Round a motor rotor that runs submerged in heating water, something must keep 10 bar at 110 °C away from the steel laminations. The laminated core is 43.4 mm in diameter and 40 mm long, and two stainless end discs of 43.35 mm, 52 mm apart over their outer faces, must be joined to this part watertight. The rotor turns at up to 3,150 rpm in a fixed can of 45 mm bore and needs at least 0.4 mm of water all round, while every tenth of a millimetre between the irons costs magnetising current; 100,000 are wanted each year.

Only 0.8 mm a side separates core and can, and 0.4 mm of that must stay water. A wall of 0.3 mm leaves a 0.5 mm water gap.

Standing free, so thin a tube would have little margin against buckling at 10 bar. Rolled down tight, it lies on the core, which carries the pressure over the middle 40 mm.

Stainless 304 resists the water, welds to the stainless discs and is practically non-magnetic, so it does not short-circuit the field between neighbouring rotor teeth.

The part is cut from thin drawn tube with a little play, slipped over the core, and rolled down to 44 mm outside and 43.4 mm inside. At 52 mm long it ends flush with the outer faces of both discs. Their edges then meet with a gap of 0.025 mm, close enough for a laser weld without filler.

The part in CadQuery (millimetres):

```python
"""Rotor cladding."""

import cadquery as cq

STACK_X = 50.5
STACK_L = 40
ROTOR_D = 44
CLAD_T = 0.3
DISC_T = 0.5
RING_L = 5.5
CORE_D = ROTOR_D - 2 * CLAD_T
SLEEVE_X = STACK_X - RING_L - DISC_T
CLAD_L = STACK_L + 2 * (STACK_X - SLEEVE_X)
outer = ROTOR_D
inner = CORE_D
length = CLAD_L

result = cq.Workplane("XY").circle(outer / 2).circle(inner / 2).extrude(length)
```
